One removable end cap is needed a year for a battery housing that works under water, fresh and salt. It passes the supply of two thruster motors and two smaller fittings.

- The housing's mouth is 168.3 mm outside, with a smooth 155 mm bore 34 mm deep. Seal twice on the bore, with 148.8 x 3.53 O-rings.
- Outside lies a 6 mm plate with a 110 mm window, M5 clearance holes at 0, 90, 180 and 270 degrees on a 67 mm radius, and 5 mm dowels at 60 and 120 degrees on that radius, standing out 6 mm.
- Two 50 A connectors, 3/4-16 UNF, at x ±26, y +26 from the centre; two fittings, 1/2-20 UNF, at x ±26, y -26. Each has a 24 mm stem and an inside lock nut: 8 mm thick and 28.6 mm across flats on the large ones, 6 mm on the small.
- Inside, a shelf is screwed on by two M4 at x ±20, y -62.
- Proof pressure 0.147 MPa outside.

PVC doesn't corrode, insulates, and turns easily, so one cap from rod in two chuckings suits. Its ports and screw holes are then tapped in a jig.

The connectors settle the floor. A 24 mm stem less an 8 mm nut leaves 16 mm. As a simply supported disc over the 116 mm pocket it sees about 1.27 x 0.147 x 58² / 16² = 2.5 MPa before the ports weaken it, small for PVC. The pocket also leaves the large nuts nearly 5 mm of clearance at their corners.

A 10 mm flange stops on the housing's mouth and takes the water's thrust. The plug is 154.6 mm across and goes in 32 mm. Its two grooves, 4.8 mm wide, leave 2.9 mm for the O-rings, an 18 per cent squeeze. The thick rim round the pocket takes the plate's four M5 threads and two 5.1 mm dowel holes from outside, and the shelf's M4 threads from inside. Two more M5 threads lie in the inner rim.

CAD program (CadQuery, mm):

```python
"""Power cap. The lower stern cap, whose upper ports take the main motors' connectors."""

import math
import cadquery as cq

PIPE_D = 168.3
PIPE_R = PIPE_D / 2
SEAL_BORE = 155
CAP_FLANGE, CAP_L = 10, 42
CAP_FLOOR, CAP_POCKET_R = 16, 58
CAP_PLAY = 0.2
CAP_GROOVES = (19, 27)
CAP_GLAND = 2.9
CAP_GROOVE_W = 4.8
CAP_SCREW_R = 67
CAP_DOWEL, CAP_DOWEL_ANGLES, CAP_DOWEL_PLAY = (5, 12), (60, 120), 0.1  # the lower cap is dowelled to its end plate
PORT_AT, PORT_D = 26, 12.7  # 1/2-20 UNF connector ports
POWER_PORT_D = 19.05  # 3/4-16 UNF for the main motors' connectors
TRAY_T = 1.5
TRAY_W = 106
TRAY_DROP = 50
TRAY_SCREW = (20, 12)
CHEEK_BLOCK_T = 12
CHEEK_BOLT_Z = 96
PITCH = {4: 0.7, 5: 0.8}
DRILL_POINT = 0.3  # height of a 118 degree point, in diameters


def blind_hole(d, depth, pitch=0):
    """A blind hole rising from the origin. With a pitch it is tapped at d, and drilled on past the thread."""
    core = d - pitch
    core_depth = depth + 3 * pitch
    hole = (
        cq.Workplane("XZ")
        .polyline([(0, 0), (core / 2, 0), (core / 2, core_depth), (0, core_depth + DRILL_POINT * core)])
        .close()
        .revolve(360, (0, 0), (0, 1))
    )
    if pitch:
        hole = hole.union(cq.Workplane("XY").circle(d / 2).extrude(depth))
    return hole


def tapped(m, depth):
    return blind_hole(m, depth, PITCH[m])


def polar(r, angle, z=0.0):
    return (r * math.cos(math.radians(angle)), r * math.sin(math.radians(angle)), z)


SEAL_R = SEAL_BORE / 2
CAP_PLUG_R = SEAL_R - CAP_PLAY
CHEEK_BOLT_X = TRAY_W / 2 - TRAY_T - CHEEK_BLOCK_T / 2

CAP_DOWEL_HOLES = [polar(CAP_SCREW_R, a) for a in CAP_DOWEL_ANGLES]
CAP_PLATE_HOLES = [polar(CAP_SCREW_R, a) for a in range(0, 360, 90)]
CAP_TRAY_HOLES = [(s * TRAY_SCREW[0], -TRAY_DROP - TRAY_SCREW[1], CAP_L) for s in (1, -1)]
CAP_CHEEK_HOLES = [(s * CHEEK_BOLT_X, CHEEK_BOLT_Z - TRAY_DROP, CAP_L) for s in (1, -1)]

# the turned shape, as (radius, z)
cap = (
    cq.Workplane("XZ")
    .polyline([
        (0, 0),
        (PIPE_R - 0.5, 0),
        (PIPE_R, 0.5),
        (PIPE_R, CAP_FLANGE),
        (CAP_PLUG_R, CAP_FLANGE),
        (CAP_PLUG_R, CAP_L - 4),
        (CAP_PLUG_R - 1.4, CAP_L),
        (CAP_POCKET_R + 1, CAP_L),
        (CAP_POCKET_R, CAP_L - 1),
        (CAP_POCKET_R, CAP_FLOOR),
        (0, CAP_FLOOR),
    ])
    .close()
    .revolve(360, (0, 0), (0, 1))
)

# seal grooves
root = SEAL_R - CAP_GLAND
for z in CAP_GROOVES:
    groove = (
        cq.Workplane("XY", origin=(0, 0, z - CAP_GROOVE_W / 2))
        .circle(root + 8)
        .circle(root)
        .extrude(CAP_GROOVE_W)
    )
    cap = cap.cut(groove)

# connector ports, through the floor
for d, y in ((POWER_PORT_D, PORT_AT), (PORT_D, -PORT_AT)):
    ports = cq.Workplane("XY").pushPoints([(PORT_AT, y), (-PORT_AT, y)]).circle(d / 2).extrude(CAP_FLOOR)
    cap = cap.cut(ports)

# fixings in the outer face
for points, hole in (
    (CAP_PLATE_HOLES, tapped(5, 13)),
    (CAP_DOWEL_HOLES, blind_hole(CAP_DOWEL[0] + CAP_DOWEL_PLAY, 8)),
):
    for p in points:
        cap = cap.cut(hole.translate(p))

# fixings in the inner rim
for points, hole in (
    (CAP_TRAY_HOLES, tapped(4, 12)),
    (CAP_CHEEK_HOLES, tapped(5, 13)),
):
    for p in points:
        cap = cap.cut(hole.rotate((0, 0, 0), (1, 0, 0), 180).translate(p))

result = cap
```
